- Job: the bearing at a swinging joint of a gripper linkage.
- An M5 bolt and lock nut, fully tightened, clamp it between two plastic sheets whose facing sides are 6 mm apart.
- A lever of 5 mm acetal sheet, with a thickness tolerance of ±0.23 mm, swings on it in a reamed 8 mm seat. The seat's edges are left sharp.
- The lever must never be pinched by the bolt.
- Radial load: up to 330 N in a stall, otherwise half that or less.
- Swings through up to 70 degrees, dry and indoors.
- Eight are used in each gripper: 6,400 a year.

The bolt has to be tight while the lever stays free, so the bush takes the clamping force and sets the gap. It is 6 mm long. A 10 mm flange, 0.7 mm thick, takes up part of the spare width and leaves 0.3 mm of end play. The thickest sheet still leaves a few hundredths.

The plastic, not the bolt, sets how tight is fully tight. The barrel's end bears on only 29 mm² of sheet. An M5 bolt's usual 3 N m gives about 3,000 N, or 100 MPa there: the bush would sink in and pinch the lever, or crack the sheet. Tighten to 0.6 N m beyond the lock nut's own drag, which gives about 600 N, or 21 MPa.

Free-cutting brass is turned and parted off in one chucking, which suits 6,400 a year, and it runs dry against acetal. The outside is 7.95 mm, for 0.05 mm of play. The 5.1 mm bore fits closely over the bolt.

A lathe tool leaves a small radius where the flange meets the barrel. The lever's sharp seat edge would ride up on it and use up the end play. An undercut, 7.5 mm across and 0.6 mm wide, removes that radius. About 4.4 mm of bearing length remains, so the worst load presses with 330 / (7.95 x 4.4) = 9.4 MPa.

CAD program (FreeCAD, mm):

```python
"""Bush."""

import FreeCAD as App
import Part
from FreeCAD import Vector

CORE_T = 5
GAP = 6  # between the plates, and between the links of a pair
CLEAR = {2.5: 2.7, 3: 3.2, 4: 4.3, 5: 5.1}
SEAT, PLAY, END_PLAY, FLANGE_D = 8, 0.05, 0.3, 10
FLANGE_T = GAP - CORE_T - END_PLAY
UNDERCUT_D, UNDERCUT_W = 7.5, 0.6  # at each shoulder of a bush, so that the seat's sharp edge runs clear of the corner

flange = Part.makeCylinder(FLANGE_D / 2, FLANGE_T)
undercut = Part.makeCylinder(UNDERCUT_D / 2, UNDERCUT_W, Vector(0, 0, FLANGE_T))
seat = Part.makeCylinder(
    (SEAT - PLAY) / 2,
    GAP - FLANGE_T - UNDERCUT_W,
    Vector(0, 0, FLANGE_T + UNDERCUT_W),
)
hole = Part.makeCylinder(CLEAR[5] / 2, GAP + 2, Vector(0, 0, -1))

bush = flange.multiFuse([undercut, seat]).cut(hole).removeSplitter()

result = bush
Part.show(result)
```
